The battery of a survey drone goes in through an opening in the curved back of its hull. This part edges that opening and holds the hatch flush.

- Yearly need: 100.
- Datum: the opening's front edge, on the centre line. The opening is 233 mm long and 88 wide, with 14 mm corners, in a formed plastic skin 0.9 thick.
- The hatch is also 0.9 thick, with a 0.4 gap all round.
- At its front the hatch has a tongue 20 wide and 1.5 thick. The tongue's top lies 2.7 below the hull's surface, and it hooks forward from 8 to 4 behind the datum.
- At its rear is a captive M3 hand knob, 226.5 behind the datum, undone at every flight. A retaining ring on its thread, under the hatch, keeps it from falling out.
- The battery on its carrier, 76 wide, is lifted straight through. It needs the length from 10 to 215 behind the datum.
- Suction on the hatch is about 5 N.

The frame must follow a doubly curved back, stiffen a skin cut open over 233 mm, and still let the battery past. Printed PA12 takes the curve directly.

A flange 1.45 mm thick is bonded under the skin and laps it by 6 mm all round. Inward it forms the hatch's ledge. The battery sets the ledge's width: 5 mm at the sides leaves 78 for a pack of 76, 8 mm in front ends short of the pack at 10, and 13 mm at the rear leaves room for the knob's boss.

A flange that thin would twist, so a coaming runs round the opening and reaches 8.9 mm below the hull's surface. It is cut away over 22 mm in front, where the tongue passes under the ledge.

The knob is turned at every flight, so it runs in a knurled M3 insert in a 9 mm boss, not in nylon. Four 2.2 mm tapping screws through the skin back up the bond.

The hatch lies only 0.05 mm above the ledge, so on a plain ledge a retaining ring 0.6 thick would hold it up by 0.55 mm at the knob. A recess round the insert's hole, 7 mm wide and 0.8 deep, therefore takes a ring of up to 6.3 x 0.6. The insert is set flush with the recess's floor.

The model, in CadQuery:

```python
"""Battery hatch frame. The origin lies 270 behind the brief's datum and 66.9 below it, on the centre line; y runs aft and z up."""

import math
import cadquery as cq

GLUE = 0.1
INSERT_D = 4
RING_SEAT = (7, 0.8)  # width and depth of the recess for the knob's retaining ring; the insert is set flush with its floor
ST22_CORE = 1.8
HULL = [(-372, 63, 62), (-320, 66, 65), (-200, 69, 69), (0, 70, 74), (200, 69, 74),
        (375, 62, 70), (480, 52, 64), (570, 41, 54), (660, 27, 38), (770, 10, 19)]  # y, half width and height of the back
HULL_FULL, HULL_DRAFT, HULL_WALL = 2.2, 1.5, 0.9  # formed skins are drawn at their least wall
NOSE_Y = HULL[0][0]
TAIL_Y = 570
HATCH = (-270, -37, 88)  # front edge, rear edge and width
HATCH_R = 14
HATCH_LAP = 6
HATCH_SIDE = 5
HATCH_END = 13
HATCH_BOSS, HATCH_LEDGE, COAMING = 9, 1.5, (1.6, 8)
TONGUE_LEDGE = 8
TONGUE_W = 20
FRAME_SCREW_YS, FRAME_SCREW_ANGLE = (-133, -64), 47  # through the shell into the hatch frames
FRAME_TOP = 38


def blend(rows, u):
    """The row at u, on a smooth curve through the rows that never overshoots them."""
    rates = [[(q - p) / (b[0] - a[0]) for p, q in zip(a, b)] for a, b in zip(rows, rows[1:])]
    slopes = [rates[0], *([2 * p * q / (p + q) if p * q > 0 else 0 for p, q in zip(a, b)] for a, b in zip(rates, rates[1:])), rates[-1]]
    k = min(max(sum(r[0] <= u for r in rows) - 1, 0), len(rows) - 2)
    h = rows[k + 1][0] - rows[k][0]
    t = (u - rows[k][0]) / h
    return [(1 + 2 * t) * (1 - t) ** 2 * a + t * (1 - t) ** 2 * h * p + t * t * (3 - 2 * t) * b + t * t * (t - 1) * h * q
            for a, b, p, q in zip(rows[k], rows[k + 1], slopes[k], slopes[k + 1])][1:]


def steps(a, b, count):
    return [a + (b - a) * k / count for k in range(count + 1)]


def arch_point(y, half, high, angle):
    c, s = math.cos(angle), abs(math.sin(angle))
    r = (abs(c) ** HULL_FULL + s ** HULL_FULL) ** (-1 / HULL_FULL)
    return cq.Vector((half - math.tan(math.radians(HULL_DRAFT)) * high * r * s) * r * c, y, high * r * s)


def arch(y, half, high):
    """The upper half of a rounded section across y, closed along z = 0."""
    lean = math.tan(math.radians(HULL_DRAFT)) * high
    points = [arch_point(y, half, high, a) for a in steps(0, math.pi, 12)]
    tangents = [cq.Vector(-lean, 0, way * high) * (math.pi / 12) for way in (1, -1)]
    curve = cq.Edge.makeSpline(points, tangents=tangents, parameters=list(range(13)), scale=False)
    return cq.Wire.assembleEdges([curve, cq.Edge.makeLine(curve.endPoint(), curve.startPoint())])


def hull_half(wall):
    """The hull above z = 0, set in by wall."""
    stations = [NOSE_Y - 20, *steps(NOSE_Y, TAIL_Y, 24), TAIL_Y + 20]
    sections = [arch(y, *(size - wall for size in blend(HULL, y))) for y in stations]
    return cq.Workplane(obj=cq.Solid.makeLoft(sections))


def on_hull(y, degrees):
    """A place on the hull, with z pointing out; the angle runs from +x over the back."""
    def point(at, angle):
        return arch_point(at, *blend(HULL, at), math.radians(angle))
    here = point(y, degrees)
    out = (point(y + 0.01, degrees) - here).cross(point(y, degrees + 0.01) - here).normalized()
    return cq.Plane(origin=here, normal=out)


def bore(place, d, z0, z1):
    return cq.Workplane(place).workplane(offset=z0).circle(d / 2).extrude(z1 - z0)


def hatch_prism(inset, end=None):
    """The hatch seen from above, set in at its sides; with an inset of its own at the ends, it is the frame's opening."""
    y0, y1, width = HATCH
    if end:
        y0 -= HATCH_END - TONGUE_LEDGE
    z0 = FRAME_TOP - 8
    return (
        cq.Workplane("XY", origin=(0, (y0 + y1) / 2, z0))
        .box(width - 2 * inset, y1 - y0 - 2 * (end or inset), 100 - z0, centered=(True, True, False))
        .edges("|Z")
        .fillet(4 if end else HATCH_R - inset)
    )


y0, y1, _ = HATCH
knob = on_hull(y1 - HATCH_END / 2, 90)  # one knob, on the centre line
frame_screws = [on_hull(y, a) for y in FRAME_SCREW_YS for a in (FRAME_SCREW_ANGLE, 180 - FRAME_SCREW_ANGLE)]

frame = hull_half(HULL_WALL + GLUE / 2).intersect(hatch_prism(-HATCH_LAP)).cut(hull_half(HULL_WALL + HATCH_LEDGE))
coaming = (
    hull_half(HULL_WALL + 1)
    .intersect(hatch_prism(HATCH_SIDE - COAMING[0], HATCH_END - 1))
    .cut(hull_half(HULL_WALL + COAMING[1]))
)
frame = (
    frame.union(coaming)
    .union(bore(knob, HATCH_BOSS, -7, -HULL_WALL - 0.7))
    .cut(hatch_prism(HATCH_SIDE, HATCH_END))
    .cut(bore(knob, INSERT_D, -8, 2))
)
for place in frame_screws:
    frame = frame.union(bore(place, 5.6, -7, -HULL_WALL - 0.2)).cut(bore(place, ST22_CORE, -8, 2))

# the retaining ring's recess in the ledge, and the tongue's way through the coaming
frame = frame.cut(bore(knob, RING_SEAT[0], -HULL_WALL - GLUE / 2 - RING_SEAT[1], 2))
tongue_way = cq.Workplane("XY", origin=(0, y0, FRAME_TOP)).box(
    TONGUE_W + 2, HATCH_END, 100 - FRAME_TOP, centered=(True, False, False)
)
frame = frame.cut(hull_half(HULL_WALL + HATCH_LEDGE + GLUE).intersect(tongue_way))

result = frame
```
